Design the floor that closes the top of the robot's steel chassis and carries battery and power units. Datum: chassis middle, x left, y back.

It rests on two 28 mm tubes along y at x ±151, and on the top edges of two 6 mm plates with inner faces at x ±223, all level. The chassis walls below stand at y ±150. Posts 25 mm square, with 3 mm corner radii, pass up at (±210.5, ±108).

On it stand two battery runners, 37 mm wide, at x ±179 from y 100 to 275. The battery weighs 14 kg, centred at y 163; allow 3 g.

M4 fixings, with no access from below: (±26, 10), (-127, -10), (-43, -10), (-127, -95), (-53, -95), (-35, -85), (99, -85). Cables rise at (85, -10) and need 60 mm square. 40 a year.

Everything below is level, so a flat 3 mm sheet of mild steel will do, laser cut and welded on. Each runner brings 206 N, 28 mm outside its tube; over 122 mm of sheet that makes 32 MPa.

The outline follows the neighbours. Between the posts it reaches x ±226, the middle of the plates' edges, which leaves half of each edge for the weld. These wings stop at y ±94.5, 1 mm short of the posts. Behind them the tray narrows to x ±197 and passes inside the posts with 1 mm to spare, then runs on to y 222 under the runners. The outline's corners have a 4 mm radius. In the two inner ones at (±197, 94.5) it is concentric with the posts' 3 mm corners and keeps the 1 mm all round; a 6 mm radius would leave only 0.17 mm there, too little for welded parts. In front it needs only to cover the tubes, so it is ±167 wide and ends at the wall, y -150.

Eight 5.4 mm holes take M4 clinch nuts, pressed in before welding, since nobody can hold a nut underneath later. The cable opening is 70 mm square with 15 mm corners. A window of 250 × 140 mm between the runners saves 0.8 kg.

CAD program (FreeCAD, mm):

```python
"""Tray. Lies on the two 28 mm tubes (the sockets) and on both 6 mm plates (the drive plates), and closes the chassis to a box.
x and y start at the chassis middle, z at the ground: the tray's top is at z 381.5."""

import FreeCAD as App
import Part
from FreeCAD import Vector

SKIN = 2  # the hull's aluminium panels, outside the drive plates
STEEL = 3  # chassis sheet
CLINCH_HOLE = {3: 4.2, 4: 5.4, 5: 6.4, 6: 8.7}
HULL_X = 231
PLATE_T = 6
PLATE_X = HULL_X - SKIN - PLATE_T  # inner face of the drive plates
TUB_HALF = 150
TUBE = 25
POST_Y = 108
SOCKET_D = 28
SOCKET_WALL = 2.5
TRAY_X, TRAY_REAR = 197, 222
TRAY_WINDOW = ((85, -10), (70, 70, 15))
STAND_X = 151
STAND_Z = 365
STAND_D = 22
SOCKET_Z = STAND_Z + STAND_D / 2 + SOCKET_WALL - SOCKET_D / 2  # middle of the 28 mm tubes; the stand's 22 mm tubes lie inside them, against the top of the bore
TRAY_Z = SOCKET_Z + SOCKET_D / 2 + STEEL
IMU = ((0, 10), (40, 40, 22), (52, 0))
FUSE = ((-85, -10), (70, 30, 32), (84, 0))
CONTACTOR = ((-90, -95), (60, 56, 62), (74, 0))
BUS = ((32, -85), (120, 44, 28), (134, 0))


def grid_of(pitch):
    return [Vector(x, y, 0) for x in sorted({-pitch[0] / 2, pitch[0] / 2}) for y in sorted({-pitch[1] / 2, pitch[1] / 2})]


def whole(half):
    """A symmetric outline from its half at positive x."""
    return [*half, *((-x, y) for x, y in reversed(half))]


def sheet(points, radius):
    """A piece as thick as the tray, at its height, with rounded upright edges."""
    corners = [Vector(x, y, TRAY_Z - STEEL) for x, y in points]
    solid = Part.Face(Part.makePolygon(corners + corners[:1])).extrude(Vector(0, 0, STEEL))
    return solid.makeFillet(radius, [e for e in solid.Edges if e.BoundBox.ZLength > STEEL / 2])


def window(centre, w, h, radius):
    x, y = centre
    return sheet([(x - w / 2, y - h / 2), (x + w / 2, y - h / 2), (x + w / 2, y + h / 2), (x - w / 2, y + h / 2)], radius)


def on_tray(unit):
    return Vector(*unit[0], TRAY_Z)


TRAY_SEATS = [on_tray(unit) + at for unit in (IMU, FUSE, CONTACTOR, BUS) for at in grid_of(unit[2])]

wing, narrow = POST_Y - TUBE / 2 - 1, STAND_X + 16
plan = whole([(narrow, -TUB_HALF), (narrow, -wing), (PLATE_X + PLATE_T / 2, -wing), (PLATE_X + PLATE_T / 2, wing), (TRAY_X, wing), (TRAY_X, TRAY_REAR)])
tray = sheet(plan, 4)  # concentric with the posts' 3 mm corners, 1 mm away
tray = tray.cut(window((0, 120), 250, 140, 20))
tray = tray.cut(window(TRAY_WINDOW[0], *TRAY_WINDOW[1]))
tray = tray.cut([Part.makeCylinder(CLINCH_HOLE[4] / 2, STEEL, seat - Vector(0, 0, STEEL)) for seat in TRAY_SEATS])

result = tray
Part.show(result)
```
